- Stops a plug-in switch unit from being pulled off its busway, or hung on it, while switched ON.
- Datum: x from the box's middle, y from its floor's outer face (negative toward the busway), z from its centreline; mm, at OFF.
- Motion: 13.4 toward +x as the handle goes ON.
- Drive and guide: two rivets with 5 mm tails at x -94 and -27, z 96, running in slots in the floor. A plastic glide pad lies between, with its face at y -2.5.
- Mounting rail: stands in the way at z 65 to 67.5, with an opening from x -120.5 to -81 and from y 0 to -7.
- Busway: a locking edge at z 55.5, between y -27 and -33, starting at x -92.6. At OFF, stay 3 short of it. At ON, reach 10 behind the edge.
- Load: somebody pulling at the unit by hand.
- Indoor. Make 2,000 a year.

The rivets run outside the rail and the locking edge lies inside it, so the slide is a flat plate with an arm through the rail's opening and a tab bent down toward the busway. One 3 mm S355 blank, laser cut and bent once, gives all three. Zinc keeps it sliding freely.

The plate is 121 x 23.5 mm and takes the rivets' tails in 5.1 mm holes. Their 67 mm spacing keeps it straight. The arm is 24 mm wide: with 13.4 mm of travel it uses 37.4 of the opening's 39.5 mm.

The tab reaches y -42. A notch 12 mm deep in its leading edge closes round the locking edge at ON, with the 8 mm of steel below the notch behind it. At ON its floor stands at x -94.6, 2 mm short of the edge, and its lower side at y -34 passes 1 mm below it, which also keeps the 2 mm corner radii clear. A notch 10 mm deep that ends at y -33 would have no clearance at either side, and its radii would foul the edge, so the slide could jam short of ON. At OFF the tab is 3.4 mm clear.

The arm passes 1.5 mm above the opening's lower edge. Under a hard pull the rivets' 0.5 mm of end play lets the plate tip, which lowers the arm about 1.2 mm there. It bends the last 0.3 mm and then rests on the rail, which spares the rivets.

The model, in build123d:

```python
"""Interlock slide."""

from build123d import *

LEVER_T = 3
TAB_X = (-120, -96)
SLIDE_Z, SLIDE_RIVETS, PAD_T = 96, (-94, -27), 2.5
Z = Vector(0, 0, 1)
CUT, KEEP = Mode.SUBTRACT, Mode.INTERSECT


def outline(*corners, mode=Mode.ADD):
    """A polygon of corners (u, v) or (u, v, radius)."""
    face = Face(Wire.make_polygon([c[:2] for c in corners]))
    for u, v, r in (c for c in corners if len(c) > 2 and c[2]):
        face = face.fillet_2d(r, [face.vertices().sort_by_distance((u, v, 0))[0]])
    add(face, mode=mode)


def discs(d, *centres, mode=Mode.ADD):
    with Locations(*centres):
        Circle(d / 2, mode=mode)


def strip(t, r, *path):
    """The section of sheet t thick along a middle line, bent to r inside, or to a corner's own third number."""
    ways = [(Vector(b[:2]) - Vector(a[:2])).normalized() for a, b in zip(path, path[1:])]
    faces = {1: [], -1: []}
    for corner, a, b in zip(path, ways[:1] + ways, ways + ways[-1:]):
        for side, row in faces.items():
            p = Vector(corner[:2]) + Z.cross(a + b) * (side * t / 2 / (1 + a.dot(b)))
            row.append((p.X, p.Y, 0 if a == b else (*corner, r)[2] + t * (a.cross(b).Z * side < 0)))
    outline(*faces[1], *faces[-1][::-1])


x0, x1 = TAB_X
y = -PAD_T - LEVER_T / 2
with BuildPart() as slide:
    with BuildSketch(Plane.YZ.offset(x0)):  # the bent section, in (y, z)
        strip(LEVER_T, 3, (y, SLIDE_Z + 12), (y, 55.5), (-42, 55.5))
    extrude(amount=1 - x0)
    with BuildSketch(Plane.XZ):  # the plan, in (x, z), extruded toward the busway
        outline((x0, 50), (x1, 50), (x1, SLIDE_Z - 12, 2), (1, SLIDE_Z - 12, 3), (1, SLIDE_Z + 11.5, 3), (x0, SLIDE_Z + 11.5, 3))
        discs(5.1, *((u, SLIDE_Z) for u in SLIDE_RIVETS), mode=CUT)
    extrude(amount=50, mode=KEEP)
    with BuildSketch(Plane.XY):  # this notch takes the busway's housing when ON, with 2 clear at its floor and 1 below
        outline((x1, -18), (x1 - 12, -27, 2), (x1 - 12, -34, 2), (x1, -34))
    extrude(amount=100, mode=CUT)

result = slide.part
```
